A toy's free-turning roller hangs between two plastic arms on a short pin at each end, and the pin must also keep the arm from slipping off. Outward from the floor of the hub's blind bore, which is 1.97 mm wide and 7 mm deep, come the arm from 8 to 14.5 mm with a 2.3 mm running hole, and a loose collar, 3 mm long and 5 mm across with the same bore, which needs 0.5 mm of play. The toy is used indoors at about 53 rpm and may be lifted by its roller, which puts up to 1.5 N on one pin; 100,000 pins a year.

The stack adds up to 14.5 + 3 + 0.5 = 18 mm, and that is the length under the head. The shank is 2 mm: tight in the hub's 1.97 mm bore, where a knurl raised to 2.1 mm bites, and with 0.3 mm of play in the arm. A smooth shank would be only 0.03 mm over the bore, which the scatter of a moulded hub can use up; the knurl stands 0.13 mm over it. It is fine and straight, and runs from the tip's chamfer to 6 mm from the tip. There it ends inside the 7 mm bore and stays clear of the arm. Collar and arm go on over it first, and their 2.3 mm holes let it pass with 0.2 mm to spare.

A 3.8 mm head can't pass the collar's 2.3 mm bore, so it holds collar and arm. Cold heading forms shank and head from wire in one go, without chips, which suits 100,000 small pins. The knurl is then rolled on, also without chips. C10C is soft enough for it, and nickel keeps off rust.

The head is 1.2 mm high, with a 0.5 mm rim and a shallow dome. A 0.3 mm chamfer at the tip starts the pin in the hub.

At worst the lift acts at the arm's outer face, 7.5 mm from the hub's mouth: 1.5 N × 7.5 mm / 0.785 mm³ = 14 MPa. Soft steel carries that many times over.

The part in build123d (millimetres):

```python
"""Stub axle."""

from build123d import *

LEAD_IN = 0.3
ROD_D = 2
STUB_L, STUB_HEAD_D, STUB_HEAD_H, STUB_HEAD_RIM = 18, 3.8, 1.2, 0.5
KNURL_D, KNURL_L, RIDGES, RIDGE_R = 2.1, 6, 20, 0.1  # each ridge is the outer corner of a small square


def stub_shank():
    """The stub axle's outline from its tip to the rim of its domed head."""
    r, head = ROD_D / 2, STUB_HEAD_D / 2
    return [(0, 0), (r - LEAD_IN, 0), (r, LEAD_IN), (r, STUB_L), (head, STUB_L), (head, STUB_L + STUB_HEAD_RIM)]


with BuildPart() as axle:
    with BuildSketch(Plane.XZ):
        with BuildLine():
            Polyline((0, STUB_L + STUB_HEAD_H), *stub_shank())
            TangentArc((0, STUB_L + STUB_HEAD_H), stub_shank()[-1], tangent=(1, 0))
        make_face()
    revolve(axis=Axis.Z)
    # Fine straight knurl, from the chamfer to KNURL_L from the tip, which bites the hub's bore
    with BuildSketch(Plane.XY.offset(LEAD_IN)):
        with PolarLocations(KNURL_D / 2 - RIDGE_R, RIDGES):
            RegularPolygon(RIDGE_R, 4)
    extrude(amount=KNURL_L - LEAD_IN)

result = axle.part
```
